- Carries the type, ratio and serial number of a gearbox, to be read from one side without turning it.
- Surface: a nickel-plated steel barrel, 89.5 mm across. The plain band is 16 mm high, from just above a joint to a step up to 90 mm diameter.
- It should not stand above that 90 mm step, where it would be scraped in handling.
- Exposed to metal dust, splashing, wiping with oily rags, and up to 90 °C.
- Has to stay on and legible for the gearbox's life, 15,000 running hours.
- One each, 5,000 a year.

A self-adhesive PET film bends round the barrel, stands oil and 90 °C, and needs no holes in a wall that keeps grease in. It is cut from the roll with a steel-rule die.

The film is 0.2 mm thick. On the 89.5 mm barrel it comes to 89.9 mm, just under the 90 mm step beside it. At 70 mm long it covers about 89° of the barrel, a quarter turn, which is as much as can be read comfortably from one side. At 10 mm high it leaves some 3 mm free above and below in the 16 mm band, so it need not be placed exactly and its edges stay off the joint and the step.

The part in build123d (millimetres):

```python
"""Label."""

import math
from functools import cache
from build123d import *

BARREL_D = 89.5
LABEL_H = 10
LABEL_L = 70
LABEL_T = 0.2


@cache
def make_label():
    """Self-adhesive silver film, as it lies on the barrel."""
    arc = math.degrees(LABEL_L / ((BARREL_D + LABEL_T) / 2))
    with BuildPart() as label:
        with BuildSketch(Plane.XZ.rotated((0, 0, -arc / 2))):
            with Locations((BARREL_D / 2, 0)):
                Rectangle(LABEL_T, LABEL_H, align=Align.MIN)
        revolve(axis=Axis.Z, revolution_arc=arc)
    return label.part


result = make_label()
```
